The bass control of a table speaker sits on a connector plate that is uncovered only now and then. It needs a knob, 2,000 a year.

From the plate's front face, along the shaft's axis:
- the shaft is 6 mm across and ends 10 mm out; its last 9 mm has a flat 1.5 mm from the axis, facing up;
- the knob must not rub on the plate;
- a shelf lies 15 mm below the axis and a roof 16 mm above it when the speaker is closed;
- the next control, 8 mm across, is 28 mm to one side;
- there is ample room in front.

The shaft turns 150 degrees each way. Fingertips grip the knob from above and in front. It must not slip on the shaft, or come off when pulled with 20 N. It is handled indoors and matches brass-coloured metal trim.

At this volume a knob is quickest turned from bar. I choose 6061 aluminium, anodised and dyed the colour of brass.

It is 14 mm across and 15 long. That leaves 8 mm below it for a fingertip and 17 mm to the next control. The end edges have 0.5 mm chamfers, which feel smooth and hold the anodising better than sharp corners.

The bore is 6.1 mm, an easy fit on the shaft, and 10 mm deep. With the knob set 1 mm off the plate, 9 mm of shaft enters it and 1 mm stays free at the bottom, so the shaft never decides the gap.

An M3 set screw enters from the side, 5 mm from the bored end, and bears on the flat. That stops both slipping and pulling off. A 5 mm screw ends 6.5 mm from the axis, 0.5 mm below the surface, so fingers don't feel it.

The model, in CadQuery:

```python
"""Bass knob. The bored end is at z = 0, 1 mm in front of the plate; z points to the plate, and y up."""

import cadquery as cq

ROLLER_CHAMFER = 0.5
SHAFT_BORE = 6.1
KNOB_D = 14
KNOB_L = 15
KNOB_BORE_L = 10
KNOB_SET_AT = 5

knob = (
    cq.Workplane("XY")
    .circle(KNOB_D / 2)
    .extrude(-KNOB_L)
    .edges("%CIRCLE")
    .chamfer(ROLLER_CHAMFER)
    .faces(">Z")
    .workplane()
    .hole(SHAFT_BORE, KNOB_BORE_L)
)

# M3 set screw
set_screw = (
    cq.Workplane("XZ", origin=(0, KNOB_D / 2, -KNOB_SET_AT))
    .circle(3 / 2)
    .extrude(KNOB_D / 2)
)

result = knob.cut(set_screw)
```
